This is a hand-cranked dividing head's frame, for a milling table, spindle level or upright. Sizes are in mm, from the spindle's axis and the rear face.

- Spindle, from the front: journals 76 diameter at 31 to 41.5 and 120 diameter at 58 to 72; 164 flange bearing at 78; 116 worm wheel between the journals.
- Turning at the rear: 150 disc from 0.5, index plate to 21.5, 100 nut to 29, thrust ring to 31.
- Worm sleeve: 38 diameter, crosswise, 65.25 up and 50 forward, collar at 116; keeper at 94, M6 lock at 110.
- Handwheel on the worm shaft: 120 diameter, from 188 out, 46.5 forward.
- Plunger, radial on the collar's side: 14 diameter, 45° below level, 16 forward; 24 crank shaft 108 out and 2.5 above the plunger's line, parallel to the spindle; an M6 dog screw, 32 forward, stops it.
- Clamp, same side: M12 × 1.5, 8° above, 66 forward; 16 hook pulls 5.1 kN at radius 70.5.
- Table: axis 130 ± 0.05 high, 16 T-slots.
- Holds 100 N m; coolant, chips, hand oiling.
- 600 a year.

The frame must guide the spindle closely, hold 100 N m and sit on a table in two attitudes. I sand-cast it in iron. At 600 a year a pattern pays, and oiled iron can be the bearing itself, so the 76 and 120 mm bores are ground straight into it. The casting has 1° of draft and 2.5 mm of stock on machined faces.

For level use there is a foot 125 mm long. Its bolt slot starts 24 mm ahead of the front face, and a pocket at the rear takes a strap clamp. For upright use the flat rear face has two slotted ears, 250 mm across. The handwheel then reaches 13.5 mm below that face, so the frame must stand where the wheel hangs past the table's edge. Bolt slots and key seats are 16 mm wide to match the table.

A 152 mm recess leaves 1 mm round the turning disc, which stops coarse chips. The worm boss is 55 mm across, leaving 8.5 mm of wall, but only 2.75 mm outside the stop pin's slot in its end. A groove in the front face carries oil to the flange.

The part in build123d (millimetres):

```python
"""Body. Z runs forward along the spindle from the rear face, X toward the worm sleeve's collar, Y up when the spindle is level."""

from math import cos, degrees, radians, sin, sqrt, tan
from build123d import *

HEIGHT = 130  # centre height
BODY_D, BODY_L, BODY_ROUND = 188, 78, 14
DRAFT, STOCK = 1, 2.5  # of the casting
WEB_W, FOOT_W, FOOT_T = 154, 176, 20
COLUMN_W, FOOT_L = 112, 125
TOE_SLOT_Z, TOE_T, TOE_SEAT, TOE_ROUND = 110, 16, 32, 10  # bolt slot in the foot and its washer's seat
EAR_X, EAR_T, EAR_SLOT_X = 125, 12, 110
EAR = (WEB_W / 2, -49), (EAR_X, -27, -8), (EAR_X, 29, -8), (50, 72)
LUG_W, LUG_Y = 62, 103
POCKET_W, POCKET_Y, POCKET_R, POCKET_DEEP = 106, -108, 86, 11  # takes the toe of a strap clamp
SEAT_W, SEAT_DEEP = 16, 4  # key seats and bolt slots, for T-slot 16 (DIN 650)
SEAT_HOLES = [(88, 0), (0, 88), (-88, 0), (0, -117)]
FOOT_HOLES = (25, 65)
KEY_SCREW, KEY_SCREW_DEEP = 5, 9
RECESS_D, RECESS_DEEP = 152, 24
NUT_ROOM_D, WALL_FROM, WALL_TO = 104, 31, 41.5
REAR_D = 76
FRONT_D = 120
MARK_FROM, MARK_TO, MARK_DEEP = 82.5, 88, 0.3  # zero line for the degree scale
PLATE_AT = 124
PLATE_Z = 46.5
PLATE_T = 0.5
RIVET_SPAN = 58
RIVET_D = 2
RIVET_DEEP = 7
OILER_X, OILER_Y, OILER_Z, OILER_D, OILER_SEAT, OILER_DEEP = 33, 91.5, 46, 6, 18, 15  # for the worm
SHAFT_OILER_X, SHAFT_OILER_Z, OILER_SPOT, OILER_IN = 80, 76.5, 10, 8  # for the worm shaft
OIL_AT = 180
OIL_WAY = 5
OIL_HOLE = 3
OIL_GROOVE_DEEP = 1
FRONT_OIL_Z, FRONT_OIL_R, REAR_OIL_Z, REAR_OIL_R = 71, 89, 36, 92  # an oiler for each journal
FACE_D, FACE_GROOVE_W = 194, 11  # the thrust face, and its oil groove under the chuck's bolt holes
MODULE = 1.25
TEETH = 90
WORM_PD = 18
CENTRES = (MODULE * TEETH + WORM_PD) / 2
CHUCK_PCD = 140
CLAMP_GROOVE_Z = 72
DOWEL_D = 5
PLUNGER_AT, PLUNGER_BOSS_U, PLUNGER_BOSS_V, PLUNGER_WEB = -45, 135, 20, ((100, -68, -15), (88, -15))
PLUNGER_BOSS_H = 38
PLUNGER_Z = 16
PLUNGER_D = 14
TIP_U = 68.5
FLAT_X = 5
CRANK_IN = 3
PIVOT_U = 108
PIVOT_V = 2.5
PIVOT_D = 24
PIVOT_L = 37
PIVOT_Z = PLUNGER_Z + FLAT_X + 0.2
PIVOT_FLOOR = PIVOT_Z - CRANK_IN - 0.5
DOG_M = 6
DOG_Z = 32
CAP_U = 133
CAP_M = 16
CAP_PITCH = 1.5
CAP_L = 9
CAP_SEAT = 23
CLAMP_AT = 8
CLAMP_Z = 66
HOOK_R, HOOK_D, HOOK_L, HOOK_HEAD, HOOK_T, HOOK_OFFSET = 70.5, 16, 37, 24, 5.5, 3.5
CLAMP_M = 12
CLAMP_STOP_R = 14
CLAMP_STOP_IN = 8.5
BOSS_D, BOSS_Z, BOSS_END = 55, 50, 116
SLEEVE_D = 38
SWING = 80
NOSE_AT = 26
WORM_ROOM_D = 30
WORM_ROOM_END = -20
PAD_FROM, PAD_Y, PAD_Z = 90, (43, 74), 84
LOCK_AT = 110
LOCK_M = 6
LOCK_DEEP = 12
KEEPER_AT = 94
KEEPER_T = 7.8
KEEPER_PLAY = 0.02
KEEPER_BLADE = (-9, 3)
KEEPER_SCREW_Y = -17.5
KEEPER_M = 4
KEEPER_ROUND = 3
KEEPER_SLOT_DEEP = 20
STOP_AT = 111
STOP_R = 21.75
STOP_ANGLE = 225
STOP_M = 5
STOP_SLOT = 6
STOP_DEEP = 10
STOP_ARC = (STOP_ANGLE - 10, STOP_ANGLE + SWING - degrees((STOP_SLOT - DOWEL_D) / 2 / STOP_R))
STOP_Y, STOP_TIP = CENTRES + STOP_R * sin(radians(STOP_ANGLE)), BOSS_Z - STOP_R * cos(radians(STOP_ANGLE)) + DOWEL_D / 2
PITCH = {4: 0.7, 5: 0.8, 6: 1, 8: 1.25, 10: 1.5}  # ISO 261
UP, DOWN = (Align.CENTER, Align.CENTER, Align.MIN), (Align.CENTER, Align.CENTER, Align.MAX)
FLIP = Rot(180, 0, 0)


def polar(r, angle):
    return r * cos(radians(angle)), r * sin(radians(angle))


def around(d, angles, z=0):
    return [Pos(*polar(d / 2, a), z) for a in angles]


def radial(angle, z, r=0):
    """A place at radius r whose Z points away from the axis, and whose X runs along it."""
    return Location(Plane((*polar(r, angle), z), x_dir=(0, 0, 1), z_dir=(*polar(1, angle), 0)))


SLEEVE = Location(Plane((0, CENTRES, BOSS_Z), x_dir=(0, 0, -1), z_dir=(1, 0, 0)))
PIVOT = Rot(0, 0, PLUNGER_AT) * Pos(PIVOT_U, PIVOT_V, PIVOT_Z)
DOG = Rot(0, 0, PLUNGER_AT) * Pos(PIVOT_U, PIVOT_V) * radial(0, DOG_Z)
PLATE_R = BODY_D / 2 - (PLATE_Z + STOCK) * tan(radians(DRAFT)) + 0.03
PLATE = radial(PLATE_AT, PLATE_Z, PLATE_R) * Rot(0, DRAFT, 0)
RIVETS = [Pos(0, 0, -PLATE_R) * Rot(side * degrees(RIVET_SPAN / 2 / PLATE_R), 0, 0) * Pos(0, 0, PLATE_R + PLATE_T) for side in (-1, 1)]
OILER = Pos(OILER_X, OILER_Y, OILER_Z) * Rot(-90, 0, 0)
SHAFT_OILER, FRONT_OILER, REAR_OILER = Pos(SHAFT_OILER_X, CENTRES, SHAFT_OILER_Z), radial(OIL_AT, FRONT_OIL_Z, FRONT_OIL_R), radial(OIL_AT, REAR_OIL_Z, REAR_OIL_R)
OIL_WAYS = (SHAFT_OILER, SHAFT_OILER_Z - BOSS_Z - SLEEVE_D / 2 + 1), (FRONT_OILER, FRONT_OIL_R - FRONT_D / 2 + 1), (REAR_OILER, REAR_OIL_R - REAR_D / 2 + 1)
KEEPER_SCREW = Pos(KEEPER_AT + KEEPER_T / 2, CENTRES + KEEPER_SCREW_Y, PAD_Z)
HOOK = Rot(0, 0, CLAMP_AT) * Pos(HOOK_R, 0, CLAMP_GROOVE_Z)
CLAMP_STOP = radial(CLAMP_AT, CLAMP_Z - CLAMP_STOP_R, BODY_D / 2)


def outline(*corners):
    """A polygon; a third number at a corner is a chamfer, or, if negative, a radius."""
    with BuildSketch() as shape:
        Polygon(*[c[:2] for c in corners], align=None)
        for x, y, size in [c for c in corners if len(c) == 3]:
            corner = shape.vertices().sort_by_distance((x, y, 0))[0]
            chamfer(corner, size) if size > 0 else fillet(corner, -size)
    return shape.face()


def section(*corners):
    """The half section of a turned piece, from corners (diameter, z)."""
    return outline(*[(d / 2, *rest) for d, *rest in corners]).rotate(Axis.X, 90)


def drilled(d, depth):
    Cylinder(d / 2, depth, align=DOWN, mode=Mode.SUBTRACT)


def tapped(m, depth, pitch=None):
    pitch = pitch or PITCH[m]
    drilled(m, depth)
    drilled(m - pitch, depth + 2 * pitch)


def reamed(d, depth):
    drilled(d, depth)
    drilled(round(d) - 0.2, depth + 1)


def drafted(shape, top, edge, base=-STOCK):
    """A lump of the casting: drawn up from the parting, its top edge rounded."""
    with BuildPart() as lump:
        extrude(Pos(0, 0, base) * shape, top - base, dir=(0, 0, 1))
        draft(lump.faces().sort_by(Axis.Z)[1:-1], Plane.XY.offset(base), DRAFT)
        fillet(lump.edges().group_by(Axis.Z)[-1], edge)
    return lump.part


def make_casting():
    """The body as it leaves the sand, without its cored bore."""
    far = HEIGHT + 30
    with BuildSketch() as barrel:
        Circle(BODY_D / 2)
        Rectangle(COLUMN_W, far, align=(Align.CENTER, Align.MAX))
        fillet(barrel.vertices().group_by(Axis.Y)[1], 10)
    with BuildSketch() as pocket:
        with Locations((0, POCKET_Y)):
            Rectangle(POCKET_W, -POCKET_Y, align=(Align.CENTER, Align.MIN))
        Circle(POCKET_R, mode=Mode.SUBTRACT)
        fillet(pocket.vertices(), 7)
    ear = [(WEB_W / 2, 10 - far), *EAR]
    ears = outline(*ear, *[(-x, *rest) for x, *rest in ear[::-1]])
    lug = outline((-LUG_W / 2, 0), (LUG_W / 2, 0), (LUG_W / 2, LUG_Y, -5), (-LUG_W / 2, LUG_Y, -5))
    foot = outline((-FOOT_W / 2, -far), (FOOT_W / 2, -far), (FOOT_W / 2, FOOT_T - HEIGHT, -4), (-FOOT_W / 2, FOOT_T - HEIGHT, -4))
    tip = Vector(PLUNGER_BOSS_U, PLUNGER_BOSS_V).rotate(Axis.Z, PLUNGER_AT)
    housing = outline((0, -far), (FOOT_W / 2, -far), (FOOT_W / 2, FOOT_W / 2 - PLUNGER_BOSS_U * sqrt(2), -4), (tip.X, tip.Y, -4), *PLUNGER_WEB, (0, 0))
    boss = SLEEVE * Solid.make_cylinder(BOSS_D / 2, far).rotate(Axis.Z, -90)
    pad = outline((PAD_FROM, PAD_Y[0], -5), (far, PAD_Y[0]), (far, PAD_Y[1]), (PAD_FROM, PAD_Y[1], -5))
    lean = tan(radians(DRAFT))
    with BuildPart() as arm:
        add(boss)
        add(drafted(pad, PAD_Z + STOCK, 2, BOSS_Z))
        fillet(arm.edges(Select.NEW).filter_by_position(Axis.X, 0, far - 1), 3)
        split(bisect_by=Plane((BOSS_END + STOCK, 0, PAD_Z), z_dir=(-1, 0, -lean)))
    with BuildPart() as casting:
        add(drafted(barrel.face(), BODY_L + STOCK, BODY_ROUND))
        for lump, radius in ((drafted(ears, EAR_T, 3), 4), (drafted(lug, EAR_T, 2), 5), (arm.part, 6),
                             (drafted(housing, PLUNGER_BOSS_H, 3), 3), (drafted(foot, FOOT_L, 3), 4)):
            add(lump)
            fillet([e for e in casting.edges(Select.NEW) if e.center().Z > 0.1 - STOCK and e.center().Y > 1 - far], radius)
        split(bisect_by=Plane((0, -HEIGHT - STOCK, FOOT_L), z_dir=(0, 1, -lean)))
        add(drafted(pocket.face(), POCKET_DEEP, 3), mode=Mode.SUBTRACT)
    return casting.part


BODY_BORE = [(RECESS_D + 1, 0), (RECESS_D, 0.5), (RECESS_D, RECESS_DEEP), (NUT_ROOM_D, RECESS_DEEP), (NUT_ROOM_D, WALL_FROM),
             (REAR_D, WALL_FROM), (REAR_D, WALL_TO), (FRONT_D, WALL_TO), (FRONT_D, BODY_L - 1), (FRONT_D + 2, BODY_L)]
FACE_GROOVE = [(CHUCK_PCD + side * FACE_GROOVE_W, BODY_L + rise * OIL_GROOVE_DEEP) for side, rise in ((-1, 1), (-1, -1), (1, -1), (1, 1))]


def keeper_slot(cutter=0):
    """The slot in the pad, or the path in it of a cutter of that diameter."""
    width, length = KEEPER_T + KEEPER_PLAY, KEEPER_BLADE[1] - KEEPER_BLADE[0] + 2 * KEEPER_ROUND
    shape = Rectangle(width - cutter, length - cutter) if cutter else RectangleRounded(width, length, KEEPER_ROUND)
    return Pos(KEEPER_AT + KEEPER_T - width / 2, CENTRES + sum(KEEPER_BLADE) / 2, PAD_Z) * shape


wide, slot = 4 * HEIGHT, keeper_slot()
with BuildPart() as body:
    add(make_casting())
    with Locations((0, -HEIGHT, 0)):  # rear face and foot
        Box(wide, wide, wide, align=(Align.CENTER, Align.MIN, Align.MIN), mode=Mode.INTERSECT)
    with Locations((0, 0, BODY_L)):  # thrust face
        Cylinder(FACE_D / 2, 2 * STOCK, align=UP, mode=Mode.SUBTRACT)
    revolve(section((0, 0), *BODY_BORE, (0, BODY_L)), Axis.Z, mode=Mode.SUBTRACT)
    revolve(section(*FACE_GROOVE), Axis.Z, mode=Mode.SUBTRACT)
    with PolarLocations(0, 2, angular_range=180):  # key seats
        Box(wide, SEAT_W, 2 * SEAT_DEEP, mode=Mode.SUBTRACT)
    with Locations((0, -HEIGHT, 0)):
        Box(SEAT_W, 2 * SEAT_DEEP, wide, mode=Mode.SUBTRACT)
    with Locations(*[Pos(x, y, SEAT_DEEP) * FLIP for x, y in SEAT_HOLES], *[Pos(0, SEAT_DEEP - HEIGHT, z) * Rot(90, 0, 0) for z in FOOT_HOLES]):
        tapped(KEY_SCREW, KEY_SCREW_DEEP)
    with BuildSketch():  # bolt slots
        with PolarLocations(EAR_SLOT_X + 20, 2):
            SlotCenterToCenter(40, SEAT_W)
    extrude(amount=EAR_T + 1, mode=Mode.SUBTRACT)
    with BuildSketch(Plane.XZ.offset(HEIGHT)):
        with Locations((0, TOE_SLOT_Z + 20)):
            SlotCenterToCenter(40, SEAT_W, rotation=90)
    extrude(amount=-FOOT_T, mode=Mode.SUBTRACT)
    with BuildSketch(Plane.XY.offset(TOE_SLOT_Z - TOE_SEAT / 2)):
        with Locations((0, TOE_T + TOE_ROUND - HEIGHT)):
            SlotCenterToCenter(TOE_SEAT, 2 * TOE_ROUND)
    extrude(amount=2 * TOE_SEAT, mode=Mode.SUBTRACT)
    with Locations(SLEEVE * Pos(0, 0, BOSS_END)):  # worm boss
        Box(80, BOSS_D + 4, 2 * STOCK, align=UP, mode=Mode.SUBTRACT)
        drilled(SLEEVE_D, BOSS_END - NOSE_AT + 2)
        drilled(WORM_ROOM_D, BOSS_END - WORM_ROOM_END)
    with BuildSketch(Plane(SLEEVE).offset(BOSS_END)):
        SlotArc(Edge.make_circle(STOP_R, Plane.XY, *STOP_ARC), STOP_SLOT)
    extrude(amount=-STOP_DEEP, mode=Mode.SUBTRACT)
    with Locations((BOSS_END, sum(PAD_Y) / 2, PAD_Z)):
        Box(2 * (BOSS_END - PAD_FROM), 50, 2 * STOCK, align=UP, mode=Mode.SUBTRACT)
    extrude(slot, -KEEPER_SLOT_DEEP, mode=Mode.SUBTRACT)
    with Locations(KEEPER_SCREW):
        tapped(KEEPER_M, 2 * KEEPER_M)
    with Locations((LOCK_AT, CENTRES, PAD_Z)):
        drilled(LOCK_M, LOCK_DEEP)
        drilled(LOCK_M - PITCH[LOCK_M], PAD_Z - BOSS_Z)
    with Locations((STOP_AT, STOP_Y, PAD_Z)):
        tapped(STOP_M, PAD_Z - STOP_TIP + 1.5)
    with Locations(radial(PLUNGER_AT, PLUNGER_Z, CAP_U)):  # plunger
        Cylinder(CAP_SEAT / 2, 5, align=UP, mode=Mode.SUBTRACT)
        drilled(PLUNGER_D, CAP_U - TIP_U)
        tapped(CAP_M, CAP_L + 1, CAP_PITCH)
    with Locations(PIVOT * Pos(0, 0, PIVOT_FLOOR - PIVOT_Z)):
        Cylinder(PIVOT_D / 2, PIVOT_L, align=UP, mode=Mode.SUBTRACT)
    with Locations(DOG):
        Cylinder(DOG_M / 2, 30, align=UP, mode=Mode.SUBTRACT)
    with Locations(HOOK):  # clamp
        reamed(HOOK_D, HOOK_L + 2)
    with Locations(HOOK * Pos(-HOOK_OFFSET, 0, -1)):
        Cylinder((HOOK_HEAD + 1) / 2, 2 * HOOK_T, align=UP, mode=Mode.SUBTRACT)
    with Locations(radial(CLAMP_AT, CLAMP_Z, BODY_D / 2)):
        drilled(CLAMP_M, BODY_D / 2 - HOOK_R)
    with Locations(CLAMP_STOP):
        drilled(DOWEL_D, CLAMP_STOP_IN + 1)
    with Locations(OILER):  # oil ways
        Cylinder(OILER_SEAT / 2, 5, align=UP, mode=Mode.SUBTRACT)
        drilled(OILER_D, OILER_DEEP)
    for place, depth in OIL_WAYS:
        with Locations(place):
            Cylinder(OILER_SPOT / 2, 6, align=UP, mode=Mode.SUBTRACT)
            reamed(OILER_D, OILER_IN)
            drilled(OIL_WAY, depth)
    with Locations(*around(CHUCK_PCD, [OIL_AT], BODY_L)):
        drilled(OIL_HOLE, BODY_L - FRONT_OIL_Z)
    with Locations(*[PLATE * place for place in RIVETS]):
        drilled(RIVET_D, RIVET_DEEP)
    with Locations(Pos(0, (MARK_FROM + MARK_TO) / 2, BODY_L) * Rot(0, 45, 0)):
        Box(MARK_DEEP * sqrt(2), MARK_TO - MARK_FROM, MARK_DEEP * sqrt(2), mode=Mode.SUBTRACT)

result = body.part
```
